Needed: the duct of a small boat's flooded thruster. It also carries the motor and hangs the thruster from the hull. Datum: propeller axis, with z ahead from the back face of the motor's base.

- Propeller: 76 mm diameter, centred at z = -16.
- The motor base has four arms at 0, 90, 180 and 270°. Their feet are 8 mm wide and 9 mm long, centred at z = -1, and end at radius 44.
- A tail cone has three vanes at 30, 150 and 270°. Their feet are 6.5 mm wide, span z = -42 to -34 and end at radius 41.4.
- Every foot has a radial pilot bore for a 2.9 mm tapping screw.
- The pylon's flat face lies 51.5 mm from the axis at 90°, with four M3 screws on a 19 mm square centred at z = -20.
- Thrust: 23 N ahead, 18 N astern.
- The ground is 58.5 mm below the axis.
- Salt water and sand; 80 a year.

The duct has to guide water and locate three neighbours, a shape that would need side cores in a mould. At 80 a year I print it in PA12 powder.

The 78 mm bore leaves 1 mm round the propeller. The front opens in a rounded bell mouth and the rear flares to 84 mm. The outside is 97 mm across at its thickest, which leaves 10 mm to the ground.

Arm feet slide into slots open to the front, vane feet into slots open to the rear, each with 0.2 mm per side. The slots carry the motor's torque, and the arms' radial screws the thrust ahead. The arm screws' heads are sunk; those at the rear stand 2 mm proud.

A 28 mm square pad meets the pylon and has four bores for M3 heat-set inserts, because threads cut in nylon would wear with service. Thrust acts 51.5 mm from the pad: 23 x 51.5 / (2 x 19) = 31 N on each of two screws.

CAD program (FreeCAD, mm):

```python
"""Nozzle."""

import FreeCAD as App
import Part
from FreeCAD import Vector

BOND = 0.1
NOZZLE_R = 48.5
DUCT_R = 39
NOZZLE_FRONT = 7
NOZZLE_BACK = -42
ARMS = 4
ARM_Z = -1
FOOT_OUT = 44
FOOT_W = 8
FOOT_L = 9
ARM_SEAT = 46
VANES = 3
VANE_L = 8
VANE_R = 41.4
VANE_FOOT_W = 6.5
VANE_SEAT = 44
PAD_Y, PAD_Z, PAD_HOLES, PAD_W = 51.5, -20, 19, 28  # four M3 on a 19 mm square
PRINT_PLAY = 0.2
M3_CLEAR = 3.4
M3_INSERT = (4, 5.7)
VANE_Z = NOZZLE_BACK + VANE_L / 2
ORIGIN, X, Z = Vector(0, 0, 0), Vector(1, 0, 0), Vector(0, 0, 1)


def flare(start, end):
    """The arc in the XZ plane that leaves start along the thruster and opens out to end."""
    chord = end - start
    r = chord.dot(chord) / (2 * chord.x)
    centre = start + Vector(r, 0, 0)
    to_middle = (start + end) * 0.5 - centre
    to_middle.normalize()
    return Part.Arc(start, centre + to_middle * r, end).toShape()


def seat(foot, r, z):
    """The foot's pocket with its radial M3 hole, the screw head seated at radius r."""
    hole = Part.makeCylinder(M3_CLEAR / 2, 5, Vector(r - 5, 0, z), X)
    head = Part.makeCylinder(3.1, 8, Vector(r, 0, z), X)
    return [foot, hole, head]


throat, lip = ARM_Z - FOOT_L / 2 - 0.5, NOZZLE_FRONT - 3

bell_start = Vector(DUCT_R, 0, throat)
bell_end = Vector(NOZZLE_R - 5, 0, NOZZLE_FRONT - 1)
lip_end = Vector(NOZZLE_R, 0, lip)
back_inner = Vector(VANE_R + 0.6, 0, NOZZLE_BACK)
duct_back = Vector(DUCT_R, 0, NOZZLE_BACK + VANE_L)
outside = Part.makePolygon([
    lip_end,
    Vector(NOZZLE_R, 0, throat),
    Vector(VANE_R + 2.6, 0, NOZZLE_BACK),
    back_inner,
])
profile = Part.Wire(
    [flare(bell_start, bell_end),
     Part.Arc(bell_end, Vector(NOZZLE_R - 3, 0, NOZZLE_FRONT), lip_end).toShape()]
    + outside.Edges
    + [flare(duct_back, back_inner),
       Part.LineSegment(duct_back, bell_start).toShape()]
)
nozzle = Part.Face(profile).revolve(ORIGIN, Z, 360)

pad_depth = PAD_Y - VANE_R - 0.6
pad = Part.makeBox(PAD_W, pad_depth, PAD_W,
                   Vector(-PAD_W / 2, PAD_Y - pad_depth, PAD_Z - PAD_W / 2))
pad = pad.makeFillet(4.5, [e for e in pad.Edges if e.BoundBox.YLength > pad_depth / 2])

left, right = Vector(-6, PAD_Y, lip - 6), Vector(6, PAD_Y, lip - 6)
tongue_sides = Part.makePolygon([
    right,
    Vector(6, PAD_Y, PAD_Z),
    Vector(-6, PAD_Y, PAD_Z),
    left,
])
tongue_end = Part.Arc(left, Vector(0, PAD_Y, lip), right).toShape()
tongue = Part.Face(Part.Wire(tongue_sides.Edges + [tongue_end])).extrude(Vector(0, -pad_depth, 0))
pad = pad.fuse(tongue).removeSplitter()
nozzle = nozzle.fuse(pad)

for x in (-PAD_HOLES / 2, PAD_HOLES / 2):
    for z in (PAD_Z - PAD_HOLES / 2, PAD_Z + PAD_HOLES / 2):
        nozzle = nozzle.cut(Part.makeCylinder(M3_INSERT[0] / 2, M3_INSERT[1] + 1.3,
                                              Vector(x, PAD_Y, z), Vector(0, -1, 0)))

arm_w = FOOT_W + 2 * PRINT_PLAY
arm_foot = Part.makeBox(FOOT_OUT + BOND, arm_w, 2 * FOOT_L,
                        Vector(0, -arm_w / 2, ARM_Z - FOOT_L / 2))
for i in range(ARMS):
    for tool in seat(arm_foot, ARM_SEAT, ARM_Z):
        nozzle = nozzle.cut(tool.rotated(ORIGIN, Z, i * 360 / ARMS))

vane_w = VANE_FOOT_W + 2 * PRINT_PLAY
vane_foot = Part.makeBox(VANE_R + BOND, vane_w, VANE_L, Vector(0, -vane_w / 2, NOZZLE_BACK))
for i in range(VANES):
    for tool in seat(vane_foot, VANE_SEAT, VANE_Z):
        nozzle = nozzle.cut(tool.rotated(ORIGIN, Z, 30 + i * 360 / VANES))

result = nozzle
Part.show(result)
```
